- Locks a vise's body to its base against turning; one works on each side.
- Datum: swivel axis and the underside of the base's flange.
- Base: 180 notches in that underside, 1.4 mm deep with 90 degree flanks, from 74 to 79.5 mm radius. The ring's inner wall is at 85 mm.
- Body: a radial keyway 40 mm wide, open below, with its roof 15 mm above the datum. Its side walls run from 33 to 71 mm out from the axis.
- Bolt: M12 carriage bolt at 67 mm radius, with a 12 mm square neck 8 mm long. Its head, 6.5 mm high, lies under the part and pulls it up with 3.5 kN.
- Bench: 29 mm below the datum.
- Slackening by one turn lowers the part 1.75 mm, which must free it.
- Load: 75 N m about the swivel axis.
- 8,000 a year.

Torque must pass from the keyway to the notches, so the pad has a heel in one and teeth in the other, with the bolt between them.

The heel is 39.5 mm wide and rises 15 mm, to the keyway's roof. As the bolt pulls, the heel bears on the roof and the teeth are pressed home with roughly 60% of its 3.5 kN. At 75 N m the 45 degree flanks push back with only about 0.8 kN.

Seven teeth stand 4 degrees apart, one in every second notch. Their tips are rounded to 0.4 mm, so they seat on the flanks and mesh 1.2 mm deep. One turn of the nut frees them.

A 13 mm square hole keeps the bolt from turning. The pad is 17 mm thick, which leaves the slack bolt's head about 3 mm above the bench.

Investment casting in steel forms the teeth and the square hole together, so neither needs machining.

The model, in CadQuery:

```python
"""Lock pad. Its origin lies on the swivel axis, at the flange's underside; the pad lies toward +x."""

import math

import cadquery as cq

BASE_H = 44
FLANGE_Z = 29
TEETH = 180
NOTCH_DEEP = 1.4
LOCK_Y = 67
LOCK_HOLE = 13
PAD_T, PAD_W, PAD_IN, PAD_R, PAD_GAP, HEEL_L, HEEL_CHAMFER = 17, 39.5, 44, 81, 0.5, 13, 1.5
PAD_TEETH, TOOTH_STEP, TOOTH_R, TOOTH_IN, TOOTH_L = 7, 2, 0.4, 74.5, 4.5  # a tooth wedges in every second notch

half = NOTCH_DEEP + PAD_GAP
tooth = (
    cq.Workplane("YZ")
    .workplane(offset=TOOTH_IN)
    .polyline([(-half, -PAD_GAP), (half, -PAD_GAP), (0, NOTCH_DEEP)])
    .close()
    .extrude(TOOTH_L)
    .edges("|X")
    .edges(">Z")
    .fillet(TOOTH_R)
)

corner_x = math.sqrt(PAD_R**2 - (PAD_W / 2) ** 2)
pad = (
    cq.Workplane("XY", origin=(0, 0, -PAD_GAP))
    .moveTo(PAD_IN, -PAD_W / 2)
    .lineTo(corner_x, -PAD_W / 2)
    .threePointArc((PAD_R, 0), (corner_x, PAD_W / 2))
    .lineTo(PAD_IN, PAD_W / 2)
    .close()
    .extrude(-PAD_T)
    .edges("|Z")
    .edges(">X")
    .fillet(2)
)
lock_hole = (
    cq.Workplane("XY", origin=(LOCK_Y, 0, -PAD_GAP))
    .rect(LOCK_HOLE, LOCK_HOLE)
    .extrude(-PAD_T)
)
pad = pad.cut(lock_hole)

# the heel bears on the body, in its keyway
heel = cq.Workplane("XY", origin=(PAD_IN + HEEL_L / 2, 0, -PAD_GAP)).box(
    HEEL_L, PAD_W, BASE_H - FLANGE_Z + PAD_GAP, centered=(True, True, False)
)
pad = pad.union(heel)
pad = (
    pad.edges("|Y")
    .edges(cq.selectors.NearestToPointSelector((PAD_IN + HEEL_L, 0, -PAD_GAP)))
    .fillet(2)
)
pad = pad.faces(">Z").edges().chamfer(HEEL_CHAMFER)

for k in range(PAD_TEETH):
    angle = (k - PAD_TEETH // 2) * TOOTH_STEP * 360 / TEETH
    pad = pad.union(tooth.rotate((0, 0, 0), (0, 0, 1), angle))

result = pad
```
